A steel arm, 38.1 mm wide with 2.1 mm walls, plugs into a box-tube receiver on our field robot and must sit there without play. It lies against the receiver's roof. Below it is a gap 20.6 mm high and 39.65 mm wide, open at the receiver's mouth.

Two M8 screws come up through the receiver's floor, 27 and 83 mm in from the mouth, and push with 7.5 kN each. Design the piece between screws and arm. It should lead the force into the arm's side walls, not the middle of its thin floor, and it must not creep out when the machine shakes. It goes in after the arm. Rain can reach it. Yearly need: 50.

This is a pressure plate, so flat bar sawn to length will do. I choose 6061 bar, 38.1 mm wide like the arm, so that it bears under both side walls. At 19.05 mm thick it slides into the 20.6 mm gap with 1.5 mm to spare, and the screws need little travel.

It is also stiff. One screw's 7.5 kN across a 36 mm span bends it with 68 N m; over half its length that is about 20 MPa.

The 110 mm length starts flush with the mouth and puts both screws 27 mm from an end. Two pockets, 9 mm wide and 2 mm deep, take the screw tips. They keep the plate from walking out, with no other fastening. It stays bare.

CAD program (OpenSCAD, mm):

```openscad
// Arm shoe.

$fn = 96;

SIDES = [-1, 1];
SLEEVE_L = 110;
JACK_PITCH = 56;
ARM_SHOE = [38.1, 19.05];
SHOE_POCKET = [9, 2];
eps = 0.01;

// A pressure plate whose face on the arm is y = 0.
//
// In place +y points down, toward the screws; z runs along the receiver, from the middle of the plate's length.
module shoe(width, t) {
    difference() {
        translate([-width / 2, 0, -SLEEVE_L / 2])
            cube([width, t, SLEEVE_L]);
        for (s = SIDES)
            translate([0, t + eps, s * JACK_PITCH / 2])
                rotate([90, 0, 0])
                    cylinder(d = SHOE_POCKET[0], h = SHOE_POCKET[1] + eps);
    }
}

shoe(ARM_SHOE[0], ARM_SHOE[1]);
```
